When a drawer is pulled far out its rear end rises. In this side table a strip above each side of the drawer holds it down, and the same strip ties the solid wooden top to the frame.

Datum: the top's underside, the inner face of the side apron, and the apron's middle.
- The apron has a groove 5 mm deep, 4.9 to 10.1 mm down, 375 mm long, with ends rounded to 2.4 mm.
- A cross rail's rear edge lies 185 mm forward of the middle.
- The drawer's side lies 11.5 to 21.5 mm from the apron, with its upper edge 11 mm down. The drawer's back is as high and runs right across. It should rise 1 mm at most.
- Countersunk 3.5 x 25 mm screws enter the top 33 mm from the apron, at the middle and 155 mm either way.
- Seasons move the top by about 1 mm at those screws, square to the apron.
- Load: 45 N upwards from the drawer, and 25 N of hanging frame when the table is lifted by its top.
- 400 a year, for left and right.

The strip has to hold the top down without holding it still. The screws therefore sit in slots 4 mm wide and 7 long, running away from the apron. They give 1.5 mm each way, against about 1 mm of movement. The slots are countersunk from below, because the drawer passes 1 mm under the heads.

The strip is 10 mm thick, which puts its underside 1 mm above the drawer. The drawer's push goes straight through it into the top, so it hardly bends. It is 46 mm wide, to take in the screw line with 13 mm of wood beyond.

A tongue 5 mm high and 4.5 long is glued into the apron's groove. The length of 370 mm lets the strip butt on the cross rail. It is the same about its middle, so one pattern fits both sides.

Maple, routed from planed strip and waxed, stands the rubbing.

CAD program (CadQuery, mm):

```python
"""Kicker. It bears on the apron at x = 0 and on the top at z = 0, and butts on the front rail."""

import cadquery as cq

FRAME_L = 494
FRAME_W = 368
BOARD, SETBACK = 18, 2  # aprons and drawer front
PLAY = 0.5
FACE_X, FACE_Y = FRAME_W / 2 - SETBACK, FRAME_L / 2 - SETBACK
GROOVE = 5  # depth for the tongues of runners and kickers
RAIL_W = 60
RAIL_T = 10
KICKER_W, KICKER_L, KICKER_TONGUE = 46, 2 * (FACE_Y - RAIL_W), 5
INNER_X = FACE_X - BOARD
TOP_SCREW = (3.5, 25, 4, 2.5)
TOP_SCREW_X, TOP_SCREW_YS, SLOT = 131, (-155, 0, 155), 3  # the slots let the top swell and shrink

head, hole = 2 * TOP_SCREW[0], TOP_SCREW[2]
slots = (
    cq.Workplane("XY")
    .pushPoints([(TOP_SCREW_X - INNER_X, y) for y in TOP_SCREW_YS])
    .slot2D(SLOT + hole, hole)
    .extrude(-RAIL_T)
)
kicker = (
    cq.Workplane("XZ")
    .polyline([
        (-KICKER_W, 0),
        (-KICKER_W, -RAIL_T),
        (GROOVE - PLAY, -RAIL_T),
        (GROOVE - PLAY, KICKER_TONGUE - RAIL_T),
        (0, KICKER_TONGUE - RAIL_T),
        (0, 0),
    ])
    .close()
    .extrude(KICKER_L / 2, both=True)
    .cut(slots)
    .faces("<Z")
    .edges("not(<X or >X or <Y or >Y)")
    .chamfer((head - hole) / 2)
)

result = kicker
```
